The motor of a wet mop roller lies inside the roller. Your part holds it, keeps it dry, and carries the roller's driven end.

Distances run from the foot of the end wall into the roller, along its axis.
- Wall: holes for 2.2 mm screws at (x, z) 18.5, −7.5; 14, 14; −9, 17.9. It leans by 0.6°, its top toward the roller.
- Cover gear, bore 31.85 mm, turning 125°: 4.9 to 11.
- Rubber plug, 27.4 mm: 7.5 to 11.5.
- Roller's bush, acetal, bore 30.1 mm: 11.5 to 19.5. Beyond it the roller's tube has a 32 mm bore.
- Motor: 25 × 62 mm, spigot 4.5 mm, two M3 holes 17 mm apart (their screws have a locking patch, which also seals their heads), shaft 4 × 17 mm. The shaft must end at 93.5, in a coupling that begins at 85.
- Shaft seal: 4 × 8 × 3 mm.

The bush carries up to 30 N at 240 rpm; peak torque is 1.2 N·m. 200,000 a year.

Water surrounds this part, so it is a deep cup with its only large opening at the wall, where the rubber plug closes it. The shaft must end at 93.5 and is 17 mm long, so the motor's face sits at 76.5. The cup's floor there is 2 mm thick. A nose of 11 mm in front of it holds the seal and ends at 81.5, clear of the coupling.

The bush runs directly on the outside, and is acetal itself. Plain acetal wears and squeals on acetal, so the material is an acetal grade with PTFE. Spread over the whole bush, the pressure is only 30 / (30 × 8) = 0.13 MPa, at 0.38 m/s. To spread it, the outside is straight under the bush, at 29.95 mm, from the step to 20 mm from the wall. A taper there, even from 29.95 to 29.8 mm over the bush's 8 mm, would leave only the bush's edge next to the wall to bear. With the bush close to the wall, the long cup isn't bent by the roller, and the motor's shaft only turns it.

Beyond the straight part the outside tapers from 29.95 to 28.7 mm, and so the cup leaves its mould and the roller slips on easily. The straight part is only 8.8 mm long, and comes free because acetal shrinks away from the mould around it. Behind the bush a step to 31.5 mm bears the cover gear. Three ears at the mouth take the screws, and the end face follows the wall's lean.

The model, in CadQuery:

```python
"""Motor sleeve, about z. The foot of the end wall is at z = 278.5, and the roller lies toward smaller z; the brief's z is -y here."""

from math import atan2, degrees, hypot, radians, tan
import cadquery as cq

DRAFT = 0.6
WALL = 2.0
PASS = 3.2
SMALL_PILOT = 1.75
MOP_L = 280.5
PILE_Y = (9, 267)
HOOD_Z = (-11.5, 31.5)
SLEEVE_Y = (200, MOP_L - WALL)
SLEEVE_EARS = [(18.5, -7.5), (14, 14), (-9, 17.9)]
MOP_MOTOR_HOLES = [(8.5, 0), (-8.5, 0)]


def pilot(mouth, depth, d):
    """Cored holes for thread-forming screws, with a lead-in; depth is signed."""
    way, r, lean = (1 if depth > 0 else -1), d / 2, abs(depth) * tan(radians(DRAFT))
    return (
        cq.Workplane("XZ")
        .polyline([
            (0, mouth - way * 0.01),
            (r + 0.35, mouth - way * 0.01),
            (r + 0.02, mouth + way * 0.4),
            (r + 0.02 - lean, mouth + depth),
            (0, mouth + depth),
        ])
        .close()
        .revolve(360, (0, 0, 0), (0, 1, 0))
    )


def make_motor_sleeve():
    """The roller's driven end runs on it, next to the wall, and the coupling only turns the roller."""
    y0, y1 = SLEEVE_Y
    ears = [(x, -z) for x, z in SLEEVE_EARS]

    # straight under the roller's bush, which so bears over its whole length
    sleeve = (
        cq.Workplane("XZ")
        .polyline([
            (2.3, y0),
            (14.35, y0),
            (14.975, y1 - 20),
            (14.975, PILE_Y[1] + 0.3),
            (15.73, PILE_Y[1] + 0.3),
            (15.85, y1),
            (13.5, y1),
            (12.65, y0 + WALL),
            (2.3, y0 + WALL),
        ])
        .close()
        .revolve(360, (0, 0, 0), (0, 1, 0))
        .faces("<Z")
        .edges(cq.selectors.RadiusNthSelector(-1))
        .fillet(1)
    )

    sleeve = sleeve.union(
        cq.Workplane("XY", origin=(0, 0, y0)).circle(11 / 2).extrude(-3, taper=DRAFT)
    )
    sleeve = sleeve.cut(cq.Workplane("XY", origin=(0, 0, y0 - 4)).circle(8 / 2).extrude(4))

    for x, y in ears:
        ear = (
            cq.Workplane("XY", origin=(0.9 * x, 0.9 * y, y1))
            .slot2D(0.2 * hypot(x, y) + 4.8, 4.8, degrees(atan2(y, x)))
            .extrude(-4.6, taper=DRAFT)
        )
        sleeve = sleeve.union(ear)
    for x, y in ears:
        sleeve = sleeve.cut(pilot(y1, -4.7, SMALL_PILOT).translate((x, y, 0)))

    sleeve = sleeve.cut(
        cq.Workplane("XY", origin=(0, 0, y0 - 1))
        .pushPoints(MOP_MOTOR_HOLES)
        .circle(PASS / 2)
        .extrude(4)
    )

    # its end follows the draft of the housing's wall
    def lean(z):
        return y1 - (z - HOOD_Z[0] + 3) * tan(radians(DRAFT))

    return sleeve.cut(
        cq.Workplane("YZ")
        .polyline([(30, lean(-30)), (30, y1 + 2), (-30, y1 + 2), (-30, lean(30))])
        .close()
        .extrude(30, both=True)
    )


result = make_motor_sleeve()
```
